Design the fixed core of a drone's outrunner motor. Heights are from the top of the deck that it stands on.

- Deck: 3 mm thick, with a 32 mm hole and three 3.4 mm holes on a 21 mm radius, screwed from below.
- Stator: 36 mm bore, 22 mm high, underside at 10 mm. Its coils hang 3 mm lower, from 25.5 mm radius outward.
- Two bearings, 12 x 24 x 6 mm: the lower from -9 to -3 mm, the upper from 21 to 27 mm. A spacer between their inner rings sets the distance.
- The rotating bell's boss, 23 mm across, comes down to 28 mm from a roof whose underside is at 36 mm.

The propeller pulls up with as much as 147 N, which reaches this part through the lower bearing, and the stator's torque peaks at 6.5 N m. No fitting force may pass through the balls. Cooling air carries damp and dust through the motor. Quantity: 1,800 a year.

The bearings, stator and deck hole must share one axis, so this is a turned piece in 6061, with only three screw holes added in a jig.

The lower bearing is pressed in from below against a shoulder above it, so the propeller's pull seats it harder. The upper seat is 24.03 mm, a slip fit, and its floor lies 0.1 mm lower than the bearing needs. The spacer alone then decides the bearing's height, and it is bonded where it settles. Two pressed rings would fight the spacer and load the balls.

The stator bonds on a 35.9 mm post and rests on a 49 mm flange. That flange stops 1 mm short of the coil ends. Three M3 threads through it take the torque: 6.5 N m on a 21 mm radius is about 100 N a screw. The spigot, 31.95 mm, centres the motor in the deck.

Above the upper bearing the bore opens to 25 mm, which leaves the turning boss 1 mm all round.

The model, in FreeCAD:

```python
"""Motor base. Carries the stator and both bearings: the lower is pressed against its shoulder, the upper finds its own height and is bonded.
The deck's top is at z = 7 here, so every z is 7 mm more than the brief's height."""

import math
import FreeCAD as App
import Part
from FreeCAD import Vector

LEAD_IN = 0.5
BOND = 0.1
DECK_TOP = 7
BEARING_D = 24
BEARING_W = 6
RACE_PRESS = 0.01
SPIGOT_D, FLANGE_D, BASE_SCREW_R, POST_TOP = 32, 49, 21, 42
LOWER_RACE = -2
UPPER_RACE = 28
STATOR_BORE = 36
STATOR_Z = 17


def polar(r, angle):
    return r * math.cos(math.radians(angle)), r * math.sin(math.radians(angle))


def turned(points):
    """The solid of revolution about z of a profile of (radius, z)."""
    profile = Part.makePolygon([Vector(r, 0, z) for r, z in points + points[:1]])
    return Part.Face(profile).revolve(Vector(0, 0, 0), Vector(0, 0, 1), 360)


BASE_HOLES = [polar(BASE_SCREW_R, a) for a in (60, 180, 300)]
SPIGOT_R, POST_RADIUS, RACE_R, BASE_BORE = SPIGOT_D / 2 - 0.025, (STATOR_BORE - BOND) / 2, (BEARING_D - RACE_PRESS) / 2, 21
SLIP_R, SLIP_FLOOR = BEARING_D / 2 + 0.015, UPPER_RACE - 0.1
BASE_OUTSIDE = [(SPIGOT_R - 0.5, LOWER_RACE), (SPIGOT_R, LOWER_RACE + 0.5), (SPIGOT_R, DECK_TOP), (FLANGE_D / 2, DECK_TOP),
                (FLANGE_D / 2, STATOR_Z), (POST_RADIUS, STATOR_Z), (POST_RADIUS, POST_TOP - 0.5), (POST_RADIUS - 0.5, POST_TOP)]
BASE_INSIDE = [(RACE_R + 0.4, LOWER_RACE), (RACE_R, LOWER_RACE + 0.4), (RACE_R, LOWER_RACE + BEARING_W),
               (BASE_BORE / 2, LOWER_RACE + BEARING_W), (BASE_BORE / 2, SLIP_FLOOR), (SLIP_R, SLIP_FLOOR),
               (SLIP_R, UPPER_RACE + BEARING_W), (SLIP_R + LEAD_IN, UPPER_RACE + BEARING_W + LEAD_IN), (SLIP_R + LEAD_IN, POST_TOP)]

base = turned(BASE_OUTSIDE + BASE_INSIDE[::-1])
for x, y in BASE_HOLES:
    base = base.cut(Part.makeCylinder(1.5, STATOR_Z, Vector(x, y, 0)))

result = base
Part.show(result)
```
